- Where the motor's leads pass up into the terminal box of a circulator pump, this part seals the joint and protects the leads.
- Datum: the flat top of the aluminium motor housing. A 13 mm hole goes down through it, about 6.5 mm deep, into the motor.
- The box stands on rigid feet. Round the leads, a flat collar 18.5 mm across stops 1.6 mm above the datum.
- The hole through the collar is 13.7 mm wide at the bottom and opens slightly upward. The box's floor inside is 4.2 mm above the datum.
- The leads come from several places in the motor and leave as one bundle about 4.5 mm across.
- Cold water in the pump makes condensate; hot water, up to 110 °C, warms the metal.
- Ten heating seasons without maintenance. 100,000 a year.

One rubber moulding does three jobs: it seals box to motor, lines both metal holes and holds the leads. EPDM stands the heat and the damp.

- **Flange:** 19 mm across and 2 mm thick. The box's feet fix the gap at 1.6 mm, so it is always squeezed by 0.4 mm, or 20%, however tight the box's screws are.
- **Lower sleeve:** 13 mm outside and 6.5 mm long. It locates the gasket in the housing and lines the hole, where the leads would otherwise rub on aluminium.
- **Funnel:** inside, the sleeve narrows from 10.6 to 4.5 mm and gathers the leads.
- **Neck:** a 4.5 mm bore, 3.2 mm long, fits round the bundle. Its outside tapers from 13 to 12 mm, so the box drops over it easily, and it ends 1 mm above the box's floor to shield that edge too.

Small gaps remain between round wires, so the neck keeps out drips but would not hold back standing water. The shape has no deep undercut and leaves a two-part mould.

The model, in FreeCAD:

```python
"""Box gasket. Soft rubber, 40 Shore A: seals the box to the motor; its funnel gathers the leads and its neck grips them."""

import FreeCAD as App
import Part
from FreeCAD import Vector

GASKET_T = 2
DECK_Z = 51.5
LEAD_HOLE = 13
LEADS_D = 4.5
BOX_AT = (-13, 81, 53.5)
WALL = 2.2
FOOT_Z = DECK_Z - BOX_AT[2]


def turned(*corners):
    """An outline of (radius, height) revolved about the axis."""
    points = [Vector(r, 0, z) for r, z in corners]
    face = Part.Face(Part.makePolygon(points + points[:1]))
    return face.revolve(Vector(0, 0, 0), Vector(0, 0, 1), 360)


hole, top = LEAD_HOLE / 2, WALL - FOOT_Z + 1

result = turned((hole - 1.2, -6.5), (hole, -6.5), (hole, 0), (hole + 3, 0), (hole + 3, GASKET_T), (hole, GASKET_T), (hole - 0.5, top),
                (LEADS_D / 2, top), (LEADS_D / 2, GASKET_T))
Part.show(result)
```
